- Wearing strip under the belly of a UAV that lands on grass at about 45 km/h, weighing up to 9.8 kg.
- It also covers the glued seam between the pod's two shells, along the belly's centre line.
- Datum: nose tip y 0, aft positive; pod axis z 0.
- Belly: radius 62 from y 116 to 520. Further aft the keel stays straight at z -62, while the radius tightens to about 20 at y 750. The shells end at y 760, and a stern post glued inside ties them together from y 748.
- Ahead: a nose shoe ends at y 116, ±14° wide, underside at z -63.55. The two must run flush.
- Keep open: a drain at y 184 to 196, 5.6 mm wide, and a launch-hook recess at y 455 to 498, 12 mm wide.
- Sun, wet grass, stones.
- 20 a year.

The strip must take knocks from stones without cracking, so I choose polycarbonate. Plain sheet turns brittle in the sun, so it must be a UV-stabilised grade. Sheet of 1.5 mm on a thin glue line comes flush with the nose shoe. The blank is cut flat with both openings in it, then bent hot to one radius of 62.05 mm.

It runs from y 116.5 to 750 and laps the seam except at the two openings and over the last 10 mm, where the stern post ties the shells from inside. Up to y 520 it is about 30 mm wide, like the shoe. From there it narrows to 10 mm with the keel, and its rear corners are rounded.

One bend radius keeps the forming simple, but the belly gets tighter aft. At the tail, 5 mm from the centre, the belly has risen 0.6 mm and the skid only 0.2. The adhesive has to fill that 0.4 mm, and a narrow tail keeps the gap small.

The part in build123d (millimetres):

```python
"""Skid."""

import math
from build123d import *

POD_R = 62
NOSE_END, TAPER_Y, STERN_Y = 116, 520, 760
SLOT_R = 2
WEEP_SLOT, HOOK_SLOT = (184, 196, 5.6), (455, 498, 12)  # in the belly: from, to, width
SKID_YS = (NOSE_END + 0.5, 750)
SKID_R = POD_R + 0.05
SKID_ANGLE = 14
SKID_T = 1.5
SKID_TAIL = 5


def polar(radius, degrees):
    return radius * math.cos(math.radians(degrees)), radius * math.sin(math.radians(degrees))


def sector(inner, outer, angle):
    """A piece of the pod's ring about its top, angle to each side."""
    with BuildSketch() as arc:
        Circle(outer)
        Circle(inner, mode=Mode.SUBTRACT)
        Polygon((0, 0), polar(2 * outer, 90 - angle), polar(2 * outer, 90 + angle), align=None, mode=Mode.INTERSECT)
    return arc.sketch


def belly_openings():
    with BuildSketch() as openings:
        for y0, y1, wide in (WEEP_SLOT, HOOK_SLOT):
            with Locations((0, (y0 + y1) / 2)):
                RectangleRounded(wide, y1 - y0, SLOT_R)
    return openings.sketch


def skid_plan(half):
    """It laps the belly's seam, but for the openings and the last 10 mm, and narrows with the keel."""
    edge = [(half, SKID_YS[0]), (half, TAPER_Y), (SKID_TAIL, SKID_YS[1])]
    with BuildSketch() as plan:
        Polygon(*edge, *[(-x, y) for x, y in edge[::-1]], align=None)
        fillet(plan.vertices().group_by(Axis.Y)[-1], SKID_TAIL - 1)
        add(belly_openings(), mode=Mode.SUBTRACT)
    return plan.sketch


with BuildPart() as skid:
    with BuildSketch(Plane.XZ):
        add(sector(SKID_R, SKID_R + SKID_T, 2 * SKID_ANGLE), rotation=180)
    extrude(amount=-STERN_Y)
    extrude(skid_plan(polar(SKID_R + SKID_T / 2, SKID_ANGLE)[1]), amount=-2 * POD_R, mode=Mode.INTERSECT)

result = skid.part
```
